Lower right leg of a walking robot, 20 a year. Datum: the knee axis, in the hip's fore-and-aft plane.

- Knee: 25 mm shaft, fixed in this link, with a 31 mm head, 3 mm thick, sunk in the inner face. The thigh's inner face is 8 mm inboard, with the bearing there.
- Knee rod: 16 mm pin, 52 mm from the axis, 25 degrees forward of straight up. The rod runs from 32 mm inboard; 15 kN peak.
- Knee stops: the thigh has notches at 42 mm radius for 10 mm pins, 28 mm above and 31 ahead, and 37 below and 19 behind.
- Ankle drive: axis 98 mm below, output outboard, drum 85 mm, pilot 65, twelve M4 on 76. Its rod runs 11 mm outboard, 8 kN peak.
- Ankle: axis 360 mm below, for a 30 mm shaft with 204 N m peak, from a foot centred 74 mm inboard. A lever on its outer end carries an 8 mm stop pin at 31 mm radius, which swings 48 degrees each way from straight ahead.
- Cable: a clip on the inner face, held by one M3 screw 246 mm below and 14 behind.

Keep it light.

All interfaces lie on parallel axes, so the link is a plate, milled from both faces in 7075-T6. It is 22 mm thick, from 10 to 32 mm inboard, which clears the thigh and gives the knee rod's pin 19 mm of grip.

The outline swells round knee, drive and ankle and narrows to 43 mm between. Five windows turn the lower part into a truss. The ankle rod pulls 32 mm beside the plate's middle: 8 kN × 32 mm / (15 × 22² / 6) = 212 MPa where the windows leave only 15 mm of metal across, and about 235 with the direct load.

At the ankle a boss makes the bore 32 mm long, for two taper roller bearings of 30 × 47 × 12 mm on an 8 mm rib. The drive sits in a bore from the inner side, behind an 8 mm wall.

The ankle's stop is a groove 8 mm deep in the outer face. It reaches 1.2 mm past the hub's edge, so it is open to the front all along; its upper end runs straight out and leaves a blunt corner.

CAD program (build123d, mm):

```python
"""Shank right."""

import math
from collections import namedtuple
from dataclasses import dataclass
from build123d import *

SHANK = 360
ANKLE_DRIVE = 98
KNEE_CRANK = 52
KNEE_PHASE = 25  # the knee's levers lean this far ahead of the straight leg, and are as far from dead centre when it is fully bent
RANGES = {
    "waist yaw": (-90, 90), "waist pitch": (-15, 45),
    "hip yaw": (-45, 45), "hip roll": (-10, 30), "hip pitch": (-30, 100), "knee": (0, 130), "ankle pitch": (-45, 45), "ankle roll": (-30, 30),
    "shoulder pitch": (-170, 170), "shoulder roll": (-10, 150), "arm twist": (-150, 150), "elbow": (0, 130),
    "forearm twist": (-150, 150), "wrist pitch": (-60, 60), "wrist yaw": (-60, 60),
}
OVERRUN = 3  # hard stops lie this far beyond the range
LEAD = 0.5  # lead-in chamfer of bores and spigots
BOND = 0.02  # play of outer rings, which are set in retaining compound, and of journals that slide into their bearing
Thread = namedtuple("Thread", "pitch head clear sink key")
METRIC = {
    2: Thread(0.4, 3.8, 2.2, 4.3, 1.5), 2.5: Thread(0.45, 4.5, 2.9, 5.2, 2), 3: Thread(0.5, 5.5, 3.4, 6.2, 2.5), 4: Thread(0.7, 7, 4.5, 7.6, 3),
    5: Thread(0.8, 8.5, 5.5, 9.5, 4), 6: Thread(1, 10, 6.6, 11, 5), 8: Thread(1.25, 13, 9, 14, 6),
}
Bearing = namedtuple("Bearing", "code bore outer width split grams")
B6806 = Bearing("6806", 30, 42, 7, 33.8, 24)
B6804 = Bearing("6804", 20, 32, 7, 23.8, 18)
B32005, B32906 = Bearing("32005", 25, 47, 15, 34, 115), Bearing("32906", 30, 47, 12, 37, 74)
NILOS = 0.3  # the sheet of the sealing ring that is clamped to a cone and rubs on its cup
STOP_PLAY = 0.4  # of a stop pin across its groove
Pin = namedtuple("Pin", "d held head high long seat screw washer circle", defaults=[(1, 0)])
KNEE_PIN = Pin(16, 19, 19, 2.5, 15, 18, (2.5, 8), (0, 24, 3), (6, 10.5))  # 15 kN: the peak of 330 N m at either end of the range
SIDE = Plane((0, 0, 0), (1, 0, 0), (0, 1, 0))  # x, distance down; along y
X, Y, Z = Vector(1, 0, 0), Vector(0, 1, 0), Vector(0, 0, 1)
UP = (Align.CENTER, Align.CENTER, Align.MIN)
CUT = Mode.SUBTRACT


def frame(origin, along, across=None):
    """A place whose z points along the given way."""
    return Location(Plane(origin, across or (Z if abs(along.X) > 0.5 else X), along))


def polar(radius, angle):
    return radius * math.cos(math.radians(angle)), radius * math.sin(math.radians(angle))


def span(start, end):
    """The ends of the straight line that runs from one circle (x, y, r) to the next."""
    (x0, y0, r0), (x1, y1, r1) = start, end
    way = math.degrees(math.atan2(y1 - y0, x1 - x0) - math.acos((r0 - r1) / math.hypot(x1 - x0, y1 - y0)))
    return Vector(x0, y0) + Vector(polar(r0, way)), Vector(x1, y1) + Vector(polar(r1, way))


def belt(*circles):
    """The outline drawn taut, anticlockwise, round circles (x, y, r); a negative r is a hollow that it bends into."""
    spans = [span(*pair) for pair in zip(circles, circles[1:] + circles[:1])]
    with BuildSketch() as sketch:
        with BuildLine():
            for (a, b), (c, _) in zip(spans, spans[1:] + spans[:1]):
                Line(a, b)
                if (c - b).length > 1e-6:
                    TangentArc(b, c, tangent=b - a)
        make_face()
    return sketch.sketch


def polygon(*corners):
    """A polygon through (x, y) or (x, y, fillet radius)."""
    with BuildSketch() as sketch:
        Polygon(*[c[:2] for c in corners], align=None)
        for x, y, r in (c for c in corners if len(c) == 3):
            fillet(sketch.vertices().sort_by_distance((x, y, 0))[0], r)
    return sketch.sketch


def rounded(radius, *corners):
    return polygon(*[(x, y, radius) for x, y in corners])


def rectangle(x0, x1, y0, y1, radius=0):
    corners = (x0, y0), (x1, y0), (x1, y1), (x0, y1)
    return rounded(radius, *corners) if radius else polygon(*corners)


def disc(d, x=0, y=0):
    with BuildSketch() as sketch:
        with Locations((x, y)):
            Circle(d / 2)
    return sketch.sketch


def arc_slot(radius, start, end, width, x=0, y=0):
    with BuildSketch() as sketch:
        with BuildLine(mode=Mode.PRIVATE) as path:
            CenterArc((x, y), radius, start, end - start)
        SlotArc(path.edge(), width)
    return sketch.sketch


def pad(sketch, plane, start, end, mode=Mode.ADD, edge=0):
    """Extrudes a sketch between two levels of a plane, with both rims chamfered by edge."""
    with BuildPart(mode=Mode.PRIVATE) as slab:
        extrude(plane.offset(start) * sketch, amount=end - start, dir=plane.z_dir)
        if edge:
            chamfer([e for face in slab.faces().filter_by(plane) for e in face.edges()], edge)
    add(slab.part, mode=mode)


def chamfered(profile):
    """A lathe profile of (diameter, z) or (diameter, z, chamfer), as points (radius, z)."""
    points = [Vector(p[0] / 2, p[1]) for p in profile]
    out = []
    for before, here, after, given in zip(points[-1:] + points, points, points[1:] + points[:1], profile):
        out += [here + (other - here).normalized() * given[2] for other in (before, after)] if len(given) == 3 else [here]
    return [(p.X, p.Y) for p in out]


def turn(profile, at=Location(), mode=Mode.ADD):
    """Revolves a lathe profile about the z of a place."""
    with BuildPart(mode=Mode.PRIVATE) as body:
        revolve(Plane.XZ * polygon(*chamfered(profile)), Axis.Z)
    add(at * body.part, mode=mode)


def bore(at, d, depth):
    """A bore with a lead-in, down from the face on which the place lies."""
    turn([(0, 0), (d + 2 * LEAD, 0), (d, -LEAD), (d, -depth), (0, -depth)], at, CUT)


def holes(places, d, z0, z1):
    with Locations([at * Pos(0, 0, min(z0, z1)) for at in places]):
        Cylinder(d / 2, abs(z1 - z0), align=UP, mode=CUT)


def circle_of(count, pcd, z=0, start=None):
    """Places on a bolt circle; none lies on +x unless start says so."""
    return [Pos(*polar(pcd / 2, (180 / count if start is None else start) + 360 * k / count), z) for k in range(count)]


@dataclass
class Bolts:
    """A set of cap screws. The places lie in the tapped face, with z toward the heads, which bear at grip."""

    d: float
    length: float
    grip: float
    places: list

    @property
    def depth(self):
        """The tap goes a pitch and a half past the tip."""
        return math.ceil(2 * (self.length - self.grip) + 3 * METRIC[self.d].pitch) / 2

    def at(self, place):
        return Bolts(self.d, self.length, self.grip, [place * p for p in self.places])

    def mirrored(self):
        """The same screws on the left side."""
        flip = lambda v: Vector(v.X, -v.Y, v.Z)
        return Bolts(self.d, self.length, self.grip, [frame(flip(p.origin), flip(p.z_dir), flip(p.x_dir)) for p in map(Plane, self.places)])

    def clear(self, top=0):
        """The clearance holes, counterbored from top."""
        holes(self.places, METRIC[self.d].clear, 0, self.grip)
        if top > self.grip:
            holes(self.places, METRIC[self.d].sink, self.grip, top)

    def tap(self, through=0):
        """The threads; a blind one is drilled two pitches deeper."""
        holes(self.places, self.d, 0, -(through or self.depth))
        if not through:
            holes(self.places, self.d - METRIC[self.d].pitch, 0, -self.depth - 2 * METRIC[self.d].pitch)

    def threads(self):
        return [{"male": False, "d": self.d, "pitch": METRIC[self.d].pitch, "from": list(p.position), "to": list((p * Pos(0, 0, -self.depth)).position)} for p in self.places]


Connector = namedtuple("Connector", "name w l high pins contacts grip", defaults=[7])
SIGNAL_PINS = (1.3, 0.9, 0.8), (1.3, -0.9, 0.8), (-1.3, 0, 0.8)  # the bus pair and the stop line
HEAVY = Connector("heavy", 9, 20, 7.4, ((0, 5.6, 3.2), (0, -5.6, 3.2), *SIGNAL_PINS), "2 power contacts for 2 x 4 mm2 and 3 signal contacts, 80 V, 60 A")
RATIO, EFFICIENCY = 100, 0.7
BOARD = 1.6
OUTPUT_RING = 2.5  # the output bearing's inner ring stands this far above the mounting face
REGISTER = 4  # the housing's spigot in the gear unit
REAR_SPIGOT, REAR_FLANGE, CAP_SPIGOT = 2.5, 2, 1.5
FLANGE = 3


@dataclass(frozen=True)
class Tail:
    """What the modules of one family share behind the gear."""

    name: str
    bearing: Bearing  # of the motor shaft
    seat: float  # shaft under wave generator and brake hub
    flat: float
    seal: tuple  # outer diameter, width
    tail: Bearing  # of the output tube
    bore: float
    spigot: float  # pilot of the output flange
    brake: tuple  # diameter, length, N m, grams
    posts: tuple  # board screws: count, thread, length, circle
    board: float
    room: float  # for parts behind the board
    floor: float  # of the cap
    socket: float  # radius at which the socket stands
    lead: tuple  # the motor leads' sleeve: radius at which it stands, diameter, bore; and the diameter of a lead
    magnet: tuple  # the motor's encoder ring: bore, diameter, thickness; and the radius at which the sensors stand
    phases: tuple  # where the motor leads are soldered in: radius, pitch, hole
    gap: float  # between brake and board
    plug: Connector
    gap_pad: tuple = None  # free thickness, and degrees round the axis


LARGE = Tail("large", B6806, 28, 1, (37, 4), B6804, 16, 28, (58, 9, 2.5, 130), (3, 2.5, 20, 52), 68, 4.4, 2, 27.4, (31.5, 5, 4, 1.8), (25, 44.5, 2, 18.4), (30.4, 6.6, 1.5), 3.9, HEAVY, (5, 40))


@dataclass(frozen=True)
class Module:
    name: str
    tail: Tail
    d: float  # over the gear unit
    body: float  # over the motor
    size: int  # of the strain wave gear: its pitch circle in tenths of an inch
    rollers: float  # width of the output bearing
    gear: float  # length of the gear unit
    cup: float  # length of the flexspline with its boss: that of the flat catalogue series, over a quarter of its diameter
    nest: float  # the motor's front bearing stands this far forward, inside the wave generator
    pilot: float
    race: float
    plate: float  # thickness of the link under the mounting screws
    mount: tuple  # screws: count, thread, length, circle
    output: tuple  # screws: count, thread, length, circle, grip in the link
    ties: tuple  # screws through the cap: count, thread, length, circle
    flange: tuple  # screws of the housing's flange, where it has one
    dowel: float
    motor: tuple  # stator diameter, stack, end winding, air gap diameter, rotor bore
    torque: float  # of the motor, N m
    amps: float  # rms at that torque; so wound, the motor's back EMF between two leads peaks under 40 V at full speed
    rating: tuple  # rated and peak N m, degrees a second
    grams: tuple  # circular spline, outer ring, inner ring, flexspline, wave generator, stator, rotor

    # Levels along the axis, from the output back to the cap
    face = property(lambda m: m.plate + 1)
    register = property(lambda m: -m.gear + REGISTER)
    boss = property(lambda m: m.register + 1 + m.cup)
    band = property(lambda m: m.register + 1 + round(m.teeth / 9))
    seal = property(lambda m: m.register + m.nest)
    nose = property(lambda m: m.seal + m.tail.seal[1])
    front_bearing = property(lambda m: m.seal - 1.5)
    wall = property(lambda m: m.front_bearing - m.tail.bearing.width)
    stack = property(lambda m: m.wall - 1 - m.motor[2])
    mouth = property(lambda m: m.stack - m.motor[1] - m.motor[2] - 1 - REAR_SPIGOT)
    rim = property(lambda m: m.mouth - REAR_FLANGE)
    rear = property(lambda m: m.rim - CAP_SPIGOT)
    rear_bearing = property(lambda m: m.rear + 1 + m.tail.bearing.width)
    brake = property(lambda m: m.rear - m.tail.brake[1])
    board = property(lambda m: m.brake - m.tail.gap - BOARD)
    floor = property(lambda m: m.board - m.tail.room)
    cap = property(lambda m: m.floor - m.tail.floor)
    end = property(lambda m: m.floor - m.tail.tail.width - 1 if m.tail.tail else m.cap)
    teeth = property(lambda m: m.size * 2.54)
    boss_d = property(lambda m: round(0.6 * m.teeth))
    recess = property(lambda m: max(math.ceil(m.teeth + 1.5), m.motor[0] + 1 if m.nest else 0))
    hub = property(lambda m: -m.rollers - 2.5)
    groove = property(lambda m: m.hub - 2)
    plug = property(lambda m: m.board - m.tail.plug.high)
    tie_heads = property(lambda m: m.tie_bolts().places[0].position.Z - m.tie_bolts().grip)
    peak_amps = property(lambda m: m.amps * m.rating[1] / (EFFICIENCY * RATIO * m.torque))

    def mount_bolts(m):
        count, d, length, pcd = m.mount
        return Bolts(d, length, m.plate - d, circle_of(count, pcd))

    def output_bolts(m, longer=0):
        count, d, length, pcd, grip = m.output
        return Bolts(d, length + longer, m.face - OUTPUT_RING + grip + longer, circle_of(count, pcd, OUTPUT_RING))

    def tie_bolts(m):
        count, d, length, pcd = m.ties
        tapped, engaged = (m.mouth, 2 * d) if m.flange else (-m.gear, 2 * d + m.nest)
        return Bolts(d, length, length - engaged, [p * Rot(X=180) for p in circle_of(count, pcd, tapped)])

    def flange_bolts(m):
        count, d, length, pcd = m.flange
        return Bolts(d, length, FLANGE, [p * Rot(X=180) for p in circle_of(count, pcd, -m.gear)])

    def board_bolts(m):
        count, d, length, pcd = m.tail.posts
        return Bolts(d, length, m.rear - m.board, [p * Rot(X=180) for p in circle_of(count, pcd, m.rear)])

    def dowel_at(m):
        return Pos(m.output[3] / 2, 0, 0)


C = Module("C", LARGE, 85, 85, 25, 11, 31, 17, 6, 65, 60, 8, (12, 4, 10, 76), (12, 4, 16, 52, 3.5), (4, 3, 60, 77.5), None, 3, (70, 18, 3.5, 51, 40), 1.25, 14, (87, 204, 300), (119, 228, 171, 46, 84, 270, 112))


def carry(m, at, sleeve=0):
    """Seats a module in a link: pilot bore, sunk screws, and the room in a sleeve of that length."""
    if sleeve:
        bore(at * Pos(0, 0, -sleeve) * Rot(X=180), m.d + 0.5, sleeve)
    bore(at * Rot(X=180), m.pilot, m.plate)
    m.mount_bolts().at(at).clear(m.plate)


CABLE_CLIP_TAB = 2
C_RING = 92


def stop_swing(joint, radius):
    """The angle from the middle of a stop groove to the centre of either end."""
    return RANGES[joint][1] + OVERRUN - math.degrees(STOP_PLAY / 2 / radius)


def stop_groove(joint, radius, pin, middle, x=0, y=0):
    """The groove for the stop pin of a joint that swings as far each way; its middle lies at that angle."""
    swing = stop_swing(joint, radius)
    return arc_slot(radius, middle - swing, middle + swing, pin + STOP_PLAY, x, y)


def pin_seat(at, pin, thick):
    """The bore for a crank pin, down from the face next to the rod, and the room for its head."""
    holes([at], pin.d, 0, -pin.held)
    holes([at], pin.head + 0.5, -pin.held, -thick)


THIGH_Y = (-8, 24)
KNEE_BOSS_D = 58
KNEE_STOP = 42
KNEE_STOP_PIN = 10
KNEE_STOP_ANGLES = (-138, 63)
SHANK_Y = -32, -10
ANKLE_DRIVE_SEAT = frame((0, SHANK_Y[1] - C.plate, 0), Y, -X)
ANKLE_HUB = 68
ANKLE_STOP = 31
ANKLE_STOP_PIN = 8
PIVOT_RIB = 8  # between the cups at the ankle; the spacer between two cones is turned to leave no play
ANKLE_BOSS = SHANK_Y[1] - 2 * B32906.width - PIVOT_RIB, SHANK_Y[1]
WASHER_D = 31
KNEE_HEAD = 3


def pivot_bore(b, down, y0, y1):
    """Seats for a pair of taper roller bearings, back to back on a rib."""
    bore(frame((0, y1, -down), Y), b.outer + BOND, b.width)
    bore(frame((0, y0, -down), -Y), b.outer + BOND, b.width)
    pad(disc(b.outer - 6, 0, down), SIDE, y0, y1, CUT)


SHANK_CLIP = Bolts(3, 6, CABLE_CLIP_TAB, [frame((14, SHANK_Y[0], -246), -Y)])
SHANK_WINDOWS = [
    [(-21, 149), (22, 149), (-18, 200)], [(24, 156), (20, 238), (-15, 206)], [(-18, 213), (11, 246), (-16, 279)], [(18, 254), (16, 320), (-13, 285)], [(-16, 292), (12, 324), (-17, 324)],
]
KNEE_PIN_AT = polar(KNEE_CRANK, -90 - KNEE_PHASE)  # x, distance down
KNEE_STOPS = [frame((x, SHANK_Y[1], -down), Y) for x, down in (polar(KNEE_STOP, angle) for angle in KNEE_STOP_ANGLES)]


def ankle_stop_groove():
    """Its upper end runs straight out through the shin's front, and leaves a blunt corner"""
    ahead, above = polar(ANKLE_STOP, stop_swing("ankle pitch", ANKLE_STOP))
    mouth = rectangle(-ANKLE_HUB, -ahead, SHANK - above - (ANKLE_STOP_PIN + STOP_PLAY) / 2, SHANK) - disc(2 * ANKLE_STOP, 0, SHANK)
    return stop_groove("ankle pitch", ANKLE_STOP, ANKLE_STOP_PIN, 180, 0, SHANK) + mouth


(inner, outer), drum = SHANK_Y, (0, ANKLE_DRIVE, C_RING / 2 + 1)
with BuildPart() as shank:
    pad(belt((*KNEE_PIN_AT, 16), (0, 0, 32), (60, 44, -28), drum, (69, 157, -40), (122, 295, -100), (0, SHANK, ANKLE_HUB / 2),
             (-121, 295, -100), (-66, 159, -40), drum, (-60, 44, -28), (*polar(KNEE_STOP, KNEE_STOP_ANGLES[0]), 9)), SIDE, inner, outer)
    pad(disc(KNEE_BOSS_D, 0, SHANK), SIDE, ANKLE_BOSS[0], inner)
    pad(disc(B32005.split - 1), SIDE, outer, THIGH_Y[0] - NILOS)  # clamps the sealing ring to the cone
    bore(frame((0, inner + KNEE_HEAD, 0), -Y), B32005.bore, THIGH_Y[0] - inner)
    pad(disc(WASHER_D + 1), SIDE, inner, inner + KNEE_HEAD, CUT)
    carry(C, Pos(0, 0, -ANKLE_DRIVE) * ANKLE_DRIVE_SEAT, ANKLE_DRIVE_SEAT.position.Y - inner)
    pad(rectangle(-25, 8, 23, 50, 6), SIDE, inner, outer - 5, CUT)
    for corners in SHANK_WINDOWS:
        pad(rounded(3.5, *corners), SIDE, inner, outer, CUT)
    pivot_bore(B32906, SHANK, *ANKLE_BOSS)
    pin_seat(frame((KNEE_PIN_AT[0], inner, -KNEE_PIN_AT[1]), -Y), KNEE_PIN, outer - inner)
    holes(KNEE_STOPS, KNEE_STOP_PIN, 0, inner - outer)
    pad(ankle_stop_groove(), SIDE, outer - 8, outer, CUT)  # 6.6 kN at the drive's peak
    SHANK_CLIP.tap()

result = shank.part
```
